Our drone hangs from a power line by two wheels, each between a pair of hook plates 36 mm apart. Design the plate. Take x = 0 under the middle of the wheel's width, y = 0 on the yoke base. The axle runs along x at y = 140, and the hung conductor, 10 to 25 mm thick, has its top near y = 128. It arrives sideways from -x, anywhere between y = 40 and 105, then rises to the wheel.

An upright horn plate has its face at x = 33, with M3 clearance holes at y = 8, 80 and 124. The base has M4 clearance holes at x = -4 and 17. On the far side a 6.35 mm cheek carries the axle's other bearing. Its mid-plane is x = -36.2, and its edge has M3 threads at y = 118 and 150. That cheek loads each plate with up to 450 N, up or down. Twenty a year.

A flat profile with screws into its edges suits laser cutting, followed by drilling and tapping in a jig. I use 6.35 mm 7075, thick enough for M4 threads in the foot and M3 threads in the side.

The plate is a C open toward -x. The lip's underside is at y = 110 and the post's shoulder at 36, so the mouth is 74 mm high at its narrowest. Above it an arch 28 mm wide rises to 137. That leaves 1.5 mm each side of a 25 mm conductor and 9 mm over it. Once seated, the conductor must drop some 18 mm before it can leave sideways. The arch's entry corner is cut back as a lead-in.

The post bends most. It is 19 mm wide, and 450 N at a 60 mm lever over 382 mm³ gives 71 MPa. The tapped side holes raise that to about 115, still under a quarter of what 7075 bears.

The model, in build123d:

```python
"""Hook plate. The conductor comes in sideways under its lip and rises into its arch."""

from build123d import *

SHEET = 3.04
THICK = 6.35
PITCH = {2.5: 0.45, 3: 0.5, 4: 0.7, 5: 0.8, 6: 1.0, 8: 1.25}
CLEAR = {2.5: 2.9, 3: 3.4, 4: 4.5, 5: 5.5, 6: 6.6}
CORE = {2.5: 2.05, 3: 2.5, 4: 3.3, 5: 4.2, 6: 5.0}
LATTICE_GAP = 60
HOOK_SIDE = LATTICE_GAP / 2 + SHEET
HOOK_TOP, HOOK_LIP, ARCH_W, ARCH_TOP, ARCH_R = 162, 110, 28, 137, 9
HOOK_OUTLINE = [(HOOK_SIDE, 0), (HOOK_SIDE, HOOK_TOP), (-52, HOOK_TOP), (-40, HOOK_LIP), (ARCH_W / 2, HOOK_LIP), (ARCH_W / 2, 36), (-ARCH_W / 2, 12), (-ARCH_W / 2, 0)]
HOOK_SCREWS = (8, 80, 124)
HOOK_FEET = (-4, 17)
CHEEK_SCREWS = (118, 150)
DOWN = (Align.CENTER, Align.CENTER, Align.MAX)
X = Vector(1, 0, 0)
Y = Vector(0, 1, 0)


def facing(origin, normal, x=None):
    return Location(Plane(origin, x_dir=x, z_dir=normal))


def outline(points, radius):
    """A polygon with rounded corners."""
    area = sum(a[0] * b[1] - b[0] * a[1] for a, b in zip(points, [*points[1:], points[0]]))
    with BuildSketch() as sketch:
        Polygon(*(points if area > 0 else points[::-1]), align=None)
        if radius:
            fillet(sketch.vertices(), radius)
    return sketch.sketch


def holes(points, d, depth=None, face=Location()):
    """Holes into a face; without a depth they go right through."""
    with Locations(*[face * Pos(*point) for point in points]):
        Cylinder(d / 2, depth or 400, align=DOWN if depth else Align.CENTER, mode=Mode.SUBTRACT)


def tapped(points, size, depth, face):
    """Blind tapped holes; the core hole runs two pitches deeper."""
    holes(points, size, depth, face)
    holes(points, CORE[size], depth + 2 * PITCH[size], face)


with BuildPart() as hook:
    with BuildSketch():
        add(outline(HOOK_OUTLINE, 1))
        with Locations((0, HOOK_LIP)):
            RectangleRounded(ARCH_W, 2 * (ARCH_TOP - HOOK_LIP), ARCH_R, mode=Mode.SUBTRACT)
        with Locations((-ARCH_W / 2, HOOK_LIP)):  # lead-in
            Rectangle(5, 5, rotation=45, mode=Mode.SUBTRACT)
    extrude(amount=THICK)
    holes([(-HOOK_SIDE - THICK / 2, y) for y in CHEEK_SCREWS], CLEAR[3])
    for y in HOOK_SCREWS:
        tapped([(0, 0)], 3, 7, facing((HOOK_SIDE, y, THICK / 2), X))
    for x in HOOK_FEET:
        tapped([(0, 0)], 4, 11, facing((x, 0, THICK / 2), -Y))

result = hook.part
```
